- Function: turns a motor's rotation into the left and right travel of a labware deck, 280 mm each way from the middle.
- Datum: middle of the pitch line, at the deck's seating face; x along the travel, y away from the pinion, z down.
- Pinion: brass, module 1, 18 teeth, 20° pressure angle, axis at y -9. Its 7 mm face lies from z 1 to 8, and its teeth are 0.08 mm thinner than nominal.
- Deck: flat seat at z 0 and a straight wall at y 11. Five M3 threads, 138 mm apart, at y 6, the middle one at x 0.
- Room: 9 mm down from the seat, 355 mm to each side.
- Load: the motor stalls at 0.42 N·m, so 0.42 / 0.009 = 47 N.
- Drips of water and 70% ethanol can reach it.
- 200 are needed a year.

Stainless 303 stands the drips and cuts easily. A 12 x 8 mm bar is sawn to 598 mm, and the teeth are then cut across it.

- **Length:** 189 tooth gaps cover 189 x 3.14 = 594 mm. The travel uses 560 mm, so 17 mm is spare at each end for the teeth in mesh.
- **Mesh:** the plain back face lies against the deck's wall, 11 mm behind the pitch line. This sets the distance to the pinion without adjustment.
- **Play:** each gap is 0.08 mm wider than half the pitch. With the pinion's thinner teeth that makes 0.16 mm, so the mesh does not bind.
- **Screws:** five M3 heads, 3 mm high, sit in 4 mm deep counterbores and stay inside the bar. The counterbores leave 1.5 mm to the tooth roots.
- **Tooth strength:** 47 N at the tip of a tooth 2.25 mm high and 2.4 mm thick at its root gives 47 x 2.25 / (7 x 2.4² / 6) = 16 MPa.

CAD program (CadQuery, mm):

```python
"""Rack. About the middle of its pitch line, but with z up: z 0 is the lower face, where the screw heads go in, and z 8 lies on the deck's seat. The teeth point to -y, toward the pinion."""

import math
import cadquery as cq


def row(pitch, count, about=0):
    return [about + pitch * (k - (count - 1) / 2) for k in range(count)]


MODULE, BACKLASH = 1, 0.08  # rack and pinion
RACK_GAPS, RACK_W, RACK_H, RACK_L = 189, 12, 8, 598
CLEARANCE, COUNTERBORE = 3.4, 6.5
RACK_BACK = RACK_W - MODULE

slope, half = math.tan(math.radians(20)), math.pi * MODULE / 4 + BACKLASH / 2
gap = [(side * (half - slope * y), y) for side, y in [(-1, -MODULE), (-1, 1.25 * MODULE), (1, 1.25 * MODULE), (1, -MODULE)]]
teeth = [(middle + x, y) for middle in row(math.pi * MODULE, RACK_GAPS) for x, y in gap]

rack = (
    cq.Workplane("XY")
    .polyline([(-RACK_L / 2, -MODULE), *teeth, (RACK_L / 2, -MODULE), (RACK_L / 2, RACK_BACK), (-RACK_L / 2, RACK_BACK)])
    .close()
    .extrude(RACK_H)
)

# Clearance holes, with the counterbore that the heads need
rack = (
    rack.faces("<Z")
    .workplane(origin=(0, RACK_BACK - 5, 0))
    .rarray(138, 1, 5, 1)
    .cboreHole(CLEARANCE, COUNTERBORE, 4)
)

result = rack
```
